- A bright metallic-looking ring that trims the foot of a robot vacuum's lidar turret and hides the gap there.
- Datum: turret axis, and the flat land the ring sits on (height 0).
- Cover below: land out to radius 41 mm, with a hole of 73.1 mm diameter, 2.6 mm deep.
- Turret inside: a fixed drum, at most 68.8 mm in diameter, whose wider foot lies 3.7 mm below the land.
- The laser scans 5.4 mm above the land and must not be touched by the ring or its glare.
- Load: wiping and light knocks only. Indoors.
- One per robot, 100,000 a year.

This is a trim piece, so its surface decides. ABS takes chrome plating well, and moulding gives the smooth skin that plating needs.

- A spigot of 73.0 mm diameter and 2.4 mm depth centres the ring in its hole. The 0.05 mm of room per side still leaves 0.03 mm after 20 µm of plating. Glue holds it.
- The visible part is 79 mm across and covers the hole's edge by about 3 mm.
- It stands only 2 mm high, 3.4 mm below the laser.
- The 70 mm bore leaves at least 0.6 mm to the drum.
- Both top edges are rounded by 1.3 mm, which suits plating, since metal builds up on sharp edges.
- The mould parts at the seat, where the line hardly shows.

The part in FreeCAD (millimetres):

```python
"""Bright ring, about the turret's axis. Heights count from the floor: the land, the brief's height 0, lies at RING_Z = 80.2."""

import FreeCAD as App
import Part
from FreeCAD import Vector

ISLAND_TOP = 79.4
RING_R, RING_BORE, RING_Z, RING_TOP, RING_SEAT_R = 39.5, 35, 80.2, 82.2, 36.5

section = [(RING_BORE, ISLAND_TOP - 1.6), (RING_SEAT_R, ISLAND_TOP - 1.6), (RING_SEAT_R, RING_Z), (RING_R, RING_Z),
           (RING_R - 0.3, RING_TOP), (RING_BORE + 0.15, RING_TOP)]
points = [Vector(x, 0, z) for x, z in section]
profile = Part.Face(Part.makePolygon(points + points[:1]))
ring = profile.revolve(Vector(0, 0, 0), Vector(0, 0, 1), 360)

top_edges = [e for e in ring.Edges
             if isinstance(e.Curve, Part.Circle) and abs(e.CenterOfMass.z - RING_TOP) < 0.01]
ring = ring.makeFillet(1.3, top_edges)

result = ring
Part.show(result)
```
